The user of an exercise machine steadies himself on this fixed left bar, which is welded to the side of a bracket on the mast, 28 mm left of the mast's mid-plane. From the point in the mid-plane level with that weld, the bar's free end lies 134 mm rearward, 233 mm up and 129 mm to the left; its last 165 mm must be straight, lean forward 32 degrees from vertical and take a push-on grip with a 31.2 mm bore. Pulse leads enter on both sides 90 mm from the end and leave through a 6 mm grommet hole 45 mm from the mid-plane; a rearward pull reaches 300 N, and we make 20,000 a year.

The leads have to run inside, so the bar is a tube. A 32 mm outside diameter stretches the grip by 0.8 mm and holds it.

The bar goes straight out from the bracket, turns rearward, then bends up to the hand. The lower elbow is the worst place: the pull acts at most 263 mm above it, at the bar's free end, which makes 79 Nm. A 1.8 mm wall has a section modulus of 1,221 mm³, so the stress is 65 MPa, low for S355.

Both bends have a 55 mm centre-line radius, so one bending die does. It leaves 198 mm straight for the grip; a 75 mm radius would leave only 157 mm.

The grommet hole is in the top of the first straight, on the neutral axis of the fore-and-aft bending. At the grip, one 6 mm hole through both walls serves both leads. The tube is bent, drilled in a jig, welded and powder coated.

The part in FreeCAD (millimetres):

```python
"""Left handlebar."""

import FreeCAD as App
import Part
from FreeCAD import Vector
from math import sin, tan

AFT, DOWN = Vector(-1, 0, 0), Vector(0, -1, 0)


def toward(a, b, length):
    return a + (b - a).normalize() * length


HANDLE_TUBE = dict(d=32, wall=1.8)
OVAL_R = 25
GRIP_HEAD = 40
LEAD_D = 6
BRACKET_HALF = OVAL_R + 0.18
BAR_R = 55
BAR_LINE = [
    Vector(0, 0, BRACKET_HALF + 3),
    Vector(0, 0, 136),
    Vector(-296, -30, 136),
    Vector(-113, 267, 128),
]
BAR_PATH = [*BAR_LINE[:3], toward(BAR_LINE[3], BAR_LINE[2], GRIP_HEAD)]
BAR_LEAD, PULSE_LEAD = Vector(0, 16, 45), 90


def bend(before, corner, after, radius):
    """Start, middle and end of the arc that rounds a corner."""
    u, v = (before - corner).normalize(), (after - corner).normalize()
    half = u.getAngle(v) / 2
    reach = radius / tan(half)
    middle = corner + (u + v).normalize() * (radius / sin(half) - radius)
    return corner + u * reach, middle, corner + v * reach


def drill(at, along, d, depth):
    return Part.makeCylinder(d / 2, depth, at, along)


def sweep_circle(path, radius):
    profile = Part.Wire([Part.makeCircle(radius, BAR_PATH[0])])
    return path.makePipeShell([profile], True, False)


def make_right_handlebar():
    first = bend(*BAR_PATH[:3], BAR_R)
    second = bend(*BAR_PATH[1:], BAR_R)
    path = Part.Wire([
        Part.LineSegment(BAR_PATH[0], first[0]).toShape(),
        Part.Arc(*first).toShape(),
        Part.LineSegment(first[2], second[0]).toShape(),
        Part.Arc(*second).toShape(),
        Part.LineSegment(second[2], BAR_PATH[3]).toShape(),
    ])
    outer = HANDLE_TUBE["d"] / 2
    tube = sweep_circle(path, outer).cut(sweep_circle(path, outer - HANDLE_TUBE["wall"]))

    # The pulse lead's hole goes square through the grip, from its aft side
    grip = (BAR_PATH[3] - BAR_PATH[2]).normalize()
    side = (AFT - grip * grip.dot(AFT)).normalize()
    pulse = toward(BAR_PATH[3], BAR_PATH[2], PULSE_LEAD) + side * 16

    return (
        tube
        .cut(drill(BAR_LEAD, DOWN, LEAD_D, 9))
        .cut(drill(pulse, side * -1, LEAD_D, 38))
    )


piece = make_right_handlebar()

result = piece.mirror(Vector(0, 0, 0), Vector(0, 0, 1))
Part.show(result)
```
